On top of a robot's column sits a cover that also carries the whole swing drive. Zero is the swing axis on its top face, x forwards. The column below is 204 mm wide, from x −95 to 125, with front corners cut 60 × 35 mm. It has M8 threads at (−70, ±82), (91, ±61) and (111, 0), and 8 mm dowels standing 7 mm proud at (40, ±84). Above stands a grease-filled housing, 175 mm across, with M8 threads every 45° except straight ahead, and dowels at 112.5° and 292.5°, on a 148 mm circle. A servo motor hangs below at x 62.5: 80 mm square, 70 mm pilot, M5 screws on a 90 mm circle. Its 35 mm pinion must pass upwards with it. A 30 mm tube turns in the centre, in a 30 × 47 × 7 lip seal. Run-ons twist the housing with 1.2 kN m or tip it with 0.9 kN m. 200 a year.

Housing, motor and column all locate on this one plate, so its faces must be flat and parallel. I laser-cut it from thicker S235 and face both sides to 15 mm.

The motor's pilot seat is 4 mm deep from below, with a 37 mm hole above it for the 35 mm pinion. The M5 threads are blind, and even their core holes stop 3 mm short of the top, so no grease leaks along the screws. The seal sits in a 47 mm seat, 7.5 mm deep, over a 32 mm bore.

The housing is screwed from below, with heads sunk 8.5 mm. If the two foremost screws took all the tipping, 140 mm from the housing's rear edge, it would be 900 / 0.14 / 2 = 3.2 kN each. The twist puts 1,200 / 0.074 / 7 = 2.3 kN on each screw, which clamping friction and two dowels carry.

The column's dowels enter blind holes, one of them a slot. The outline stands 1 mm proud of the column's sides and front.

CAD program (CadQuery, mm):

```python
"""Cap."""

import math
import cadquery as cq

PITCH = {3: 0.5, 4: 0.7, 5: 0.8, 6: 1, 8: 1.25, 10: 1.5, 12: 1.75}  # ISO 261 coarse
CLEAR = {3: 3.4, 4: 4.5, 5: 5.5, 6: 6.6, 8: 9, 10: 11, 12: 13.5}  # ISO 273 medium
SINK = {4: (8, 4.5), 5: (10, 5.5), 6: (11, 6.5), 8: (15, 9), 10: (18, 11)}  # DIN 974 counterbore and depth
LEAD_IN = 0.5
PILOT_PLAY = 0.04
TIGHT = 0.02
EDGE_BREAK = 0.4  # round the cap's upper and lower rims


def grid(xs, ys):
    return [(x, y) for x in xs for y in ys]


def pair(value, middle=0):
    return middle - value, middle + value


def circle(d, angles, x=0, y=0):
    return [(x + d / 2 * math.cos(math.radians(a)), y + d / 2 * math.sin(math.radians(a))) for a in angles]


CORNERS = (45, 135, 225, 315)
M750 = {"pilot": 70, "pcd": 90, "screw": 5}
COLUMN_FRONT = 125
COLUMN_W = 204
COLUMN_CUT = (60, 35)
CAP_T = 15
CAP_BACK = -103
CAP_OVER = 1
CAP_BOLTS, CAP_DOWELS = grid([-70], pair(82)) + grid([91], pair(61)) + [(111, 0)], grid([40], pair(84))
HOUSING_BOLTS, HOUSING_DOWELS = circle(148, range(45, 360, 45)), circle(148, (112.5, 292.5))
MODULE = 1.25
PINION_TEETH = 26
GEAR_TEETH = 74
SWING_MOTOR_X = MODULE * (PINION_TEETH + GEAR_TEETH) / 2
PINION_ROOM = 39
SEAL = (30, 47, 7)
TUBE_D = 30


def core(d):
    return round(d - PITCH[d] + 0.01, 1)


def column_plan(back):
    half, (dx, dy) = COLUMN_W / 2, COLUMN_CUT
    return [(back, -half), (COLUMN_FRONT - dx, -half), (COLUMN_FRONT, dy - half), (COLUMN_FRONT, half - dy), (COLUMN_FRONT - dx, half), (back, half)]


chamfers = True

top = cq.Workplane("XY")
bottom = cq.Workplane("XY", origin=(0, 0, -CAP_T))
largest = cq.selectors.RadiusNthSelector(-1)

part = (
    cq.Workplane("XY")
    .polyline(column_plan(CAP_BACK + CAP_OVER))
    .close()
    .offset2D(CAP_OVER, "intersection")
    .extrude(-CAP_T)
    .edges("|Z")
    .fillet(4)
)
if chamfers:
    part = part.faces("|Z").edges().chamfer(EDGE_BREAK)

part = part.copyWorkplane(top).pushPoints(CAP_BOLTS).cboreHole(CLEAR[8], SINK[8][0], 8)

# A round hole for the first dowel and, for the second, a slot that points at it
part = (
    part.copyWorkplane(bottom)
    .pushPoints(CAP_DOWELS[:1])
    .circle(8 / 2)
    .cutBlind(9)
    .copyWorkplane(bottom)
    .pushPoints(CAP_DOWELS[1:])
    .slot2D(8 + 2, 8, 90)
    .cutBlind(9)
)

# Under the swing housing
part = (
    part.copyWorkplane(bottom)
    .pushPoints(HOUSING_BOLTS)
    .circle(CLEAR[8] / 2)
    .cutBlind(CAP_T)
    .copyWorkplane(bottom)
    .pushPoints(HOUSING_BOLTS)
    .circle(SINK[8][0] / 2)
    .cutBlind(8.5)
    .copyWorkplane(top)
    .pushPoints(HOUSING_DOWELS)
    .hole(8 - TIGHT)
)

# The seal's seat, with a lead-in, and the tube's passage
part = (
    part.copyWorkplane(top)
    .pushPoints([(0, 0)])
    .cboreHole(TUBE_D + 2, SEAL[1], SEAL[2] + 0.5)
    .faces(">Z")
    .edges(largest)
    .chamfer(LEAD_IN)
)

# The motor's pilot, with a lead-in, and room for the pinion
part = (
    part.copyWorkplane(bottom)
    .pushPoints([(SWING_MOTOR_X, 0)])
    .circle((M750["pilot"] + PILOT_PLAY) / 2)
    .cutBlind(4)
    .faces("<Z")
    .edges(largest)
    .chamfer(LEAD_IN)
    .copyWorkplane(top)
    .pushPoints([(SWING_MOTOR_X, 0)])
    .hole(PINION_ROOM - 2)
)

# Blind threads, with their core holes three pitches deeper
motor_screws = circle(M750["pcd"], CORNERS, SWING_MOTOR_X)
part = (
    part.copyWorkplane(bottom)
    .pushPoints(motor_screws)
    .circle(M750["screw"] / 2)
    .cutBlind(9.5)
    .copyWorkplane(bottom)
    .pushPoints(motor_screws)
    .circle(core(M750["screw"]) / 2)
    .cutBlind(9.5 + 3 * PITCH[M750["screw"]])
)

result = part
```
